- The gripping surface of one free roller in a mecanum wheel, on a classroom robot that runs on tables and hard floors.
- It sits for good on a steel core 25.5 mm long: 7.5 mm thick over the middle 10 mm, tapering to 6.5 mm at both ends.
- Nine rollers a wheel, every 40°. The roller's axis passes the wheel's axle at 24.25 mm, slanted 45° to it.
- Together the nine must roll as a cylinder of 30 mm radius, with no bump where one takes over from the next.
- Room in the hub: 12.7 mm across at the middle, 9.7 mm at the ends.
- Load: up to 6 N on one roller, with sideways scrubbing.
- 9,000 a year.

The wheel's radius fixes the middle: 30 − 24.25 = 5.75 mm, so 11.5 mm across. At the changeover, 20° round the wheel, the end must still reach the same cylinder. With 8.5 mm across the ends it stands at 24.25 cos 20° + 9.02 sin 20° + 4.25 × 0.97 = 29.99 mm. One arc joins the three points.

At 9,000 a year a small mould pays for itself, and moulding straight on the core saves a fitting step. TPU grips, wears well and can be injected. The core is degreased and primed so that the tyre bonds. The shape helps too: the tyre is 2 mm thick in the middle and 1 mm at the ends, where it closes in behind the core's thicker belt, so it can't creep off sideways.

The barrel narrows both ways from its widest circle. The mould parts there, and the arc itself gives the draft. The gate goes on an end face, off the tread.

The part in CadQuery (millimetres):

```python
"""Roller tyre. It is moulded on the core, which is degreased and coated with a bonding primer first."""

import cadquery as cq

ROLLER_D, ROLLER_END_D, ROLLER_L = 11.5, 8.5, 25.5  # the barrels together outline the wheel's cylinder
CORE_D, CORE_END_D, CORE_BELT = 7.5, 6.5, 10  # in the middle and at the ends, and the length of the straight middle


def barrel(grow, half):
    """Half a roller's outline, grown by a gap, on the plane XZ."""
    return (
        cq.Workplane("XZ")
        .moveTo(0, -half)
        .lineTo(ROLLER_END_D / 2 + grow, -half)
        .threePointArc((ROLLER_D / 2 + grow, 0), (ROLLER_END_D / 2 + grow, half))
        .lineTo(0, half)
        .close()
    )


def core_outline():
    """Half a core's outline on the plane XZ: thickest in the middle, which keys the tyre."""
    half = [(0, ROLLER_L / 2), (CORE_END_D / 2, ROLLER_L / 2), (CORE_D / 2, CORE_BELT / 2)]
    return cq.Workplane("XZ").polyline([(r, -z) for r, z in half] + half[::-1]).close()


tyre = barrel(0, ROLLER_L / 2).revolve(360, (0, 0), (0, 1))
tyre = tyre.cut(core_outline().revolve(360, (0, 0), (0, 1)))

result = tyre
```
